- Where it sits: between the suction fan of a robot vacuum and the air duct above it.
- Fan: flat top with a 28 mm round inlet. The fan stands on a soft rubber mount and trembles as it runs.
- Duct: flat underside 2 mm above the fan, with a 29 mm hole on the same axis. Flat surface is available out to 52 mm diameter.
- Job: keep air from leaking in between them, without passing the fan's vibration to the duct.
- Load: 1,500 Pa of suction inside; filtered, dry air.
- The duct is lowered on to it during assembly and screwed down.
- Quantity: 100,000 a year.

The gap must be sealed but not bridged by anything stiff, since the fan moves on its mount. A ring of soft foam does both, and die cutting from sheet suits a flat ring.

The sheet is 3 thick in a gap of 2, so the duct squeezes it by a third. That takes up tolerance in the fan's height and leaves the foam springy enough to follow the vibration.

The hole is 29, equal to the duct's and slightly larger than the fan's inlet, so no foam edge hangs into the air stream. The outside is 40, which gives a sealing face (40 − 29) / 2 = 5.5 wide, well inside the flat area.

The ring is glued to the fan, so it stays in place while the duct is lowered.

CAD program (CadQuery, mm):

```python
"""Fan gasket."""

import cadquery as cq

result = cq.Workplane("XY").circle(40 / 2).circle(29 / 2).extrude(3)
```
